Above a welding robot's elbow, this piece joins four posts to the tray that bears the wire feeder. From the elbow axis and the forearm's middle plane, the posts are Ø13, end 244 mm up with M6 threads in the housing below them, and stand 36 mm behind and 105 mm ahead, 30 mm to either side; the tray's underside is 270 mm up, and its side walls, 194 mm apart inside and centred 28 mm off the plane, have screw holes 260 mm up, 42 mm behind and 202 mm ahead. Tray and feeder weigh about 10 kg and see up to twice their weight as the arm swings; the tray is dropped on from above and its screws go in from the sides, and 400 are needed a year.

The tray comes down from above and is screwed from the sides, so the carrier is an upright-sided channel that fits between the tray's walls. It is laser cut from 3 mm DC01, bent twice and powder coated. At 193 mm wide it leaves 0.5 mm a side for bends and coating.

The sides rise 23 mm and end 3 mm under the tray. Each has two clinch nuts for M5, since nobody can hold a loose nut once the tray is on.

The floor lies on the posts, with four holes for M6. The load's centre, 28 mm off the middle plane, still falls between the posts at 30 mm, so on a level elbow at rest the weight doesn't tip the carrier; as the arm swings, which also pushes the load sideways, and in other poses the M6 screws hold it. The channel is 322 mm long, enough to reach the screws at both ends. Six slots of 50 × 9 mm are cut in the floor.

CAD program (CadQuery, mm):

```python
"""Feeder carrier."""

import cadquery as cq

CLEAR = {3: 3.4, 4: 4.5, 5: 5.5, 6: 6.6, 8: 9, 10: 11, 14: 15.5, 16: 18}
CLINCH_HOLE = {3: 4.2, 4: 5.4, 5: 6.4, 6: 8.7}

CARRIER_Z = 244
POST_POINTS = [(x, y) for x in (-36, 105) for y in (-30, 30)]
BRACKET_SHEET = 3
BRACKET_BEND = 3
BRACKET_Y = 28
BRACKET_WIDTH = 200
SKIRT_PLAY = 0.5  # a side, for the bends and the coating
CARRIER_X, CARRIER_WIDTH, CARRIER_HEIGHT = (-105, 217), BRACKET_WIDTH - 2 * (BRACKET_SHEET + SKIRT_PLAY), 23
CARRIER_SLOTS = [(x, y) for x in (-62, 10, 160) for y in (-50, 100)]
SKIRT_Z = 260
SKIRT_SCREWS = (-42, 202)

t, length = BRACKET_SHEET, CARRIER_X[1] - CARRIER_X[0]
middle = (sum(CARRIER_X) / 2, BRACKET_Y)

inside = (
    cq.Workplane("XY", origin=(*middle, CARRIER_Z + t))
    .box(length, CARRIER_WIDTH - 2 * t, CARRIER_HEIGHT - t, centered=(True, True, False))
    .edges("|X and <Z")
    .fillet(BRACKET_BEND)
)
slots = cq.Workplane("XY", origin=(0, 0, CARRIER_Z)).pushPoints(CARRIER_SLOTS).slot2D(50, 9).extrude(t)
post_holes = cq.Workplane("XY", origin=(0, 0, CARRIER_Z)).pushPoints(POST_POINTS).circle(CLEAR[6] / 2).extrude(t)
nut_holes = (
    cq.Workplane("XZ", origin=(0, BRACKET_Y, SKIRT_Z))
    .pushPoints([(x, 0) for x in SKIRT_SCREWS])
    .circle(CLINCH_HOLE[5] / 2)
    .extrude(CARRIER_WIDTH / 2, both=True)
)

carrier = (
    cq.Workplane("XY", origin=(*middle, CARRIER_Z))
    .box(length, CARRIER_WIDTH, CARRIER_HEIGHT, centered=(True, True, False))
    .edges("|X and <Z")
    .fillet(BRACKET_BEND + t)
    .cut(inside)
    .cut(slots)
    .cut(post_holes)
    .cut(nut_holes)
)

result = carrier
```
